This is the structural plate of a palm-sized quadcopter that beginners crash daily. Positions are from its centre, x to the right and y to the rear.

- Four motors stand on top at (±26.5, ±26.5) mm. Each is held from below by three M1.4 screws on a 6.6 mm circle, one of them pointing outward along the diagonal; its shaft clip needs 3.8 mm clear.
- Four M2 screws pass up through the plate, 18.03 mm from the centre on both axes. They clamp a soft hood above and, at the two side screws, 6 mm wide ears of a battery sleeve below.
- A bare circuit board sits just above the plate.
- Three thin wires from each motor need a way through.
- Load: 0.4 N thrust a motor, and a 22 N upward knock on any one motor seat.
- Mass at most 6 g.
- 400 a year, without tooling cost.

The knock governs, and the plate must be light and must not short the board. FR4 does both, and a circuit board line drills and routes it from sheet with no tooling.

The shape is an X with tapered arms and a tab at each M2 screw. The side tabs are 6 mm wide, like the ears below them. A wire slot runs from arm to arm across the front, and another across the rear. Some 19.5 mm from the rotor it leaves strips of 4.2 and 3.4 mm. At 2 mm thickness, 22 x 19.5 / (7.6 x 2² / 6) = 85 MPa, before notches, against 345 MPa for the laminate when its weave runs along the arms. The weave runs square to the panel's edges and the arms are drawn at 45°, so the order must have the plate turned 45° on the panel. At 1.5 mm it would be 150 MPa, and the notches would leave little in hand for a harder crash.

A middle slot of 18 x 7 mm saves more weight. The slot tips have a 1.25 mm radius, the tightest inside corner, so a 2 mm router bit cuts the whole outline. The M2 holes are 2.2 mm, with a 0.3 mm countersink underneath to lead the screws in.

CAD program (FreeCAD, mm):

```python
"""Plate."""

import math

import FreeCAD as App
import Part
from FreeCAD import Vector

BOARD_SQUARE = 25.5
STACK_RADIUS = BOARD_SQUARE / math.sqrt(2)
STACK_COUNT = 4
M2_CLEARANCE = 2.2
LEAD_IN = 0.3  # chamfer where an M2 screw enters the plate
LEAD_IN_ANGLE = 90
TAB_RADIUS = 3
PLATE_THICKNESS = 2
WHEELBASE = 75
ARM_ANGLE = 45
ARM_SIDE_EDGE = 2.4  # from the arm's diagonal to its edge beside the side tab
ARM_END_EDGE = 16.6  # where the arm's other edge would cross the middle line
ARM_END_ANGLE = 21
NECK_RADIUS = 3
SIDE_TAB_BLEND = 3.7
END_TAB_BLEND = 5
PAD_CORNER_CIRCLE = 7
PAD_CORNER_RADIUS = 2.1
PAD_POINT_ANGLE = 60
MOTOR_CIRCLE = 6.6
MOTOR_SCREWS = 3
MOTOR_SCREW_HOLE = 1.5
MOTOR_SHAFT_HOLE = 3.8
SLOT_TIP = Vector(13.8, 17.3, 0)
SLOT_TIP_RADIUS = 1.25
SLOT_INNER_ANGLE = 37
SLOT_INNER_Y = 9.6
SLOT_OUTER_Y = 15.8
SLOT_BLEND = 3
MIDDLE_SLOT_WIDTH = 7
MIDDLE_SLOT_LENGTH = 18  # its ends lie under the hood's walls


def heading(angle):
    return Vector(math.cos(math.radians(angle)), math.sin(math.radians(angle)), 0)


def crossing(a, angle_a, b, angle_b):
    """Where the line through a meets the line through b."""
    u, v = heading(angle_a), heading(angle_b)
    return a + u * ((b - a).cross(v).z / u.cross(v).z)


def quartered(points):
    """Each point with its mirror images in x and y."""
    return [Vector(sx * p.x, sy * p.y, 0) for p in points for sx, sy in ((1, 1), (-1, 1), (-1, -1), (1, -1))]


def flipped(p):
    """The point's mirror image across the middle line."""
    return Vector(-p.x, p.y, 0)


def line(a, b):
    return Part.LineSegment(a, b).toShape()


def arc(a, middle, b):
    return Part.Arc(a, middle, b).toShape()


def rounded_line(points, radii):
    """Edges of the line through the points, each inner corner rounded to its radius."""
    edges = []
    start = points[0]
    for before, corner, after, radius in zip(points, points[1:], points[2:], radii):
        back = (before - corner).normalize()
        ahead = (after - corner).normalize()
        half = back.getAngle(ahead) / 2
        reach = radius / math.tan(half)
        first, last = corner + back * reach, corner + ahead * reach
        middle = corner + (back + ahead).normalize() * (radius / math.sin(half) - radius)
        edges += [line(start, first), arc(first, middle, last)]
        start = last
    edges.append(line(start, points[-1]))
    return edges


def face(edges):
    return Part.Face(Part.Wire(Part.sortEdges(edges)[0]))


STACK_HOLES = [heading(360 / STACK_COUNT * k) * STACK_RADIUS for k in range(STACK_COUNT)]
MOTOR_AXIS = heading(ARM_ANGLE) * (WHEELBASE / 2)
MOTOR_SPOKES = [heading(ARM_ANGLE + 360 / MOTOR_SCREWS * k) for k in range(MOTOR_SCREWS)]
PAD_HOLES = [MOTOR_AXIS + spoke * (MOTOR_CIRCLE / 2) for spoke in MOTOR_SPOKES]


def plate_outline():
    """Four tapered arms with kite-shaped motor pads, and a screw tab between each two."""
    tip, left, right = (MOTOR_AXIS + spoke * (PAD_CORNER_CIRCLE / 2) for spoke in MOTOR_SPOKES)
    side_angle, end_angle = ARM_ANGLE + PAD_POINT_ANGLE / 2, ARM_ANGLE - PAD_POINT_ANGLE / 2
    side_edge = heading(ARM_ANGLE - 90) * ARM_SIDE_EDGE
    end_edge = Vector(0, ARM_END_EDGE, 0)
    side_flank = tip + heading(side_angle - 90) * PAD_CORNER_RADIUS
    end_flank = tip + heading(end_angle + 90) * PAD_CORNER_RADIUS
    side_back = right - Vector(0, PAD_CORNER_RADIUS, 0)
    end_back = left - Vector(PAD_CORNER_RADIUS, 0, 0)
    crotch = crossing(Vector(0, TAB_RADIUS, 0), 0, side_edge, ARM_ANGLE)
    necks = [crossing(side_edge, ARM_ANGLE, side_back, 0), crossing(end_edge, ARM_END_ANGLE, end_back, 90)]
    kite = [
        crossing(side_back, 0, side_flank, side_angle),
        crossing(side_flank, side_angle, end_flank, end_angle),
        crossing(end_flank, end_angle, end_back, 90),
    ]

    # blend that touches both the arm's end edge and the round end tab
    end_tab = Vector(0, STACK_RADIUS, 0)
    along, across = heading(ARM_END_ANGLE), heading(ARM_END_ANGLE + 90)
    base = end_edge + across * END_TAB_BLEND
    offset = base - end_tab
    shift = offset.dot(along)
    reach = TAB_RADIUS + END_TAB_BLEND
    center = base + along * (math.sqrt(shift**2 - offset.dot(offset) + reach**2) - shift)
    on_arm = center - across * END_TAB_BLEND
    on_tab = end_tab + (center - end_tab) * (TAB_RADIUS / reach)
    middle = center + (on_arm + on_tab - center * 2).normalize() * END_TAB_BLEND

    arm = rounded_line(
        [Vector(STACK_RADIUS, TAB_RADIUS, 0), crotch, necks[0], *kite, necks[1], on_arm],
        [SIDE_TAB_BLEND, NECK_RADIUS] + [PAD_CORNER_RADIUS] * 3 + [NECK_RADIUS],
    )
    arm.append(arc(on_arm, middle, on_tab))
    edges = arm + [e.mirror(Vector(0, 0, 0), Vector(1, 0, 0)) for e in arm]
    edges += [e.mirror(Vector(0, 0, 0), Vector(0, 1, 0)) for e in edges]
    for s in (1, -1):
        edges.append(
            arc(
                Vector(s * STACK_RADIUS, -TAB_RADIUS, 0),
                Vector(s * (STACK_RADIUS + TAB_RADIUS), 0, 0),
                Vector(s * STACK_RADIUS, TAB_RADIUS, 0),
            )
        )
        edges.append(
            arc(
                Vector(on_tab.x, s * on_tab.y, 0),
                Vector(0, s * (STACK_RADIUS + TAB_RADIUS), 0),
                Vector(-on_tab.x, s * on_tab.y, 0),
            )
        )
    return face(edges)


def wire_slot():
    """The rear slot, from one arm to the other."""
    outer = SLOT_TIP + heading(ARM_END_ANGLE + 90) * SLOT_TIP_RADIUS
    inner = SLOT_TIP + heading(SLOT_INNER_ANGLE - 90) * SLOT_TIP_RADIUS
    end = SLOT_TIP + heading((ARM_END_ANGLE + SLOT_INNER_ANGLE) / 2) * SLOT_TIP_RADIUS
    outer_knee = crossing(outer, ARM_END_ANGLE, Vector(0, SLOT_OUTER_Y, 0), 0)
    inner_knee = crossing(inner, SLOT_INNER_ANGLE, Vector(0, SLOT_INNER_Y, 0), 0)
    edges = rounded_line([flipped(inner), flipped(inner_knee), inner_knee, inner], [SLOT_BLEND] * 2)
    edges.append(arc(inner, end, outer))
    edges += rounded_line([outer, outer_knee, flipped(outer_knee), flipped(outer)], [SLOT_BLEND] * 2)
    edges.append(arc(flipped(outer), flipped(end), flipped(inner)))
    return face(edges)


def middle_slot():
    r = MIDDLE_SLOT_WIDTH / 2
    x = MIDDLE_SLOT_LENGTH / 2 - r
    return face(
        [
            line(Vector(-x, -r, 0), Vector(x, -r, 0)),
            arc(Vector(x, -r, 0), Vector(x + r, 0, 0), Vector(x, r, 0)),
            line(Vector(x, r, 0), Vector(-x, r, 0)),
            arc(Vector(-x, r, 0), Vector(-x - r, 0, 0), Vector(-x, -r, 0)),
        ]
    )


def plate_slots():
    return [wire_slot(), wire_slot().rotated(Vector(0, 0, 0), Vector(0, 0, 1), 180), middle_slot()]


plate = plate_outline().extrude(Vector(0, 0, PLATE_THICKNESS))
for slot in plate_slots():
    plate = plate.cut(slot.extrude(Vector(0, 0, PLATE_THICKNESS)))
for p in quartered([MOTOR_AXIS]):
    plate = plate.cut(Part.makeCylinder(MOTOR_SHAFT_HOLE / 2, PLATE_THICKNESS, p))
for p in quartered(PAD_HOLES):
    plate = plate.cut(Part.makeCylinder(MOTOR_SCREW_HOLE / 2, PLATE_THICKNESS, p))
lead_in_depth = LEAD_IN / math.tan(math.radians(LEAD_IN_ANGLE / 2))
for p in STACK_HOLES:
    plate = plate.cut(Part.makeCylinder(M2_CLEARANCE / 2, PLATE_THICKNESS, p))
    plate = plate.cut(Part.makeCone(M2_CLEARANCE / 2 + LEAD_IN, M2_CLEARANCE / 2, lead_in_depth, p))

result = plate
Part.show(result)
```
